A column carries a test head that an air cylinder raises and lowers. Two upright ribs stiffen the column's front plate and tie its base to its cap. This is the left-hand rib. Heights count from its foot, depths from its front edge.

- Front plate: lies against the front edge over the full height of 300 mm; M5 screws at heights 30, 110, 190 and 270.
- Base: M6 screws from below at depths 14 and 47.
- Cap: M5 screws from above at depths 14 and 47.
- If the head jams, the cylinder pulls the cap up. This rib's share is 314 N, acting 61 mm in front of its front edge.
- A duct for tubes and leads starts 30 mm to the right of the rib's mid-plane.
- Another unit stands 73 mm behind the front edge.
- Oil mist is present. Twenty are needed a year.

Screws enter this rib from three sides, so its thickness is set by threads rather than stress. In 12 mm plate an M6 thread keeps 3 mm of metal on each side, and the inner face stays 24 mm clear of the duct.

The depth is 61 mm, which puts both foot screws 14 mm from an edge and leaves 12 mm to the unit behind. When the head jams, the rib tries to tip about its rear edge: 314 x 122 / 47 = 815 N in the front foot screw, if that screw works alone. The M6 threads are 17 mm deep to suit aluminium; the M5 threads are 12 mm deep. Even where the front holes cut into the section, bending stays below 10 MPa.

It is milled from 6061-T6 plate in two clampings, which gives square ends for base and cap. The holes in its edges are drilled and tapped in a jig. Anodising protects it from the oil mist.

The model, in CadQuery:

```python
"""Column rib. Its front edge lies at y = 117, as y counts from the test head's axis; its foot lies at z = 0."""

import cadquery as cq

UP = (0, 0, 1)
DOWN = (0, 0, -1)
FRONT = (0, -1, 0)
G18, G14 = 9.73, 13.16
THREAD_PITCH = {3: 0.5, 4: 0.7, 5: 0.8, 6: 1, 8: 1.25, G18: 0.907, 10: 1.25, 12: 1, G14: 1.337}
CORE = {3: 2.5, 4: 3.3, 5: 4.2, 6: 5, 8: 6.8, G18: 8.8, 10: 8.8, G14: 11.8}
RAIL_SEAT = 1
GUIDE_H = 24
PLATE_T = 15
RIB_T = 12
COLUMN_H = 300
SLIDE_FACE, SLIDE_T = 31, 10
BACK_FACE = SLIDE_FACE + SLIDE_T + GUIDE_H - RAIL_SEAT
BACK_REAR = BACK_FACE + PLATE_T
COLUMN_FACE = BACK_REAR + GUIDE_H - RAIL_SEAT
RIB_FRONT, RIB_D = COLUMN_FACE + PLATE_T, 61
COLUMN_END = RIB_FRONT + RIB_D
RIB_SCREW_Z, RIB_END_Y = (30, 110, 190, 270), (RIB_FRONT + 14, COLUMN_END - 14)


def drilled(body, spots, out, d, depth):
    for spot in spots:
        plane = cq.Plane(origin=spot, xDir=(1, 0, 0), normal=out)
        body = body.cut(cq.Workplane(plane).circle(d / 2).extrude(-depth))
    return body


def tapped(body, spots, out, d, depth):
    """Blind threads, drilled three pitches deeper."""
    body = drilled(body, spots, out, d, depth)
    return drilled(body, spots, out, CORE[d], depth + 3 * THREAD_PITCH[d])


rib = cq.Workplane("XY", origin=(0, RIB_FRONT, 0)).box(
    RIB_T, RIB_D, COLUMN_H, centered=(True, False, False)
)
rib = tapped(rib, [(0, RIB_FRONT, z) for z in RIB_SCREW_Z], FRONT, 5, 12)
rib = tapped(rib, [(0, y, 0) for y in RIB_END_Y], DOWN, 6, 17)
rib = tapped(rib, [(0, y, COLUMN_H) for y in RIB_END_Y], UP, 5, 12)

result = rib
```
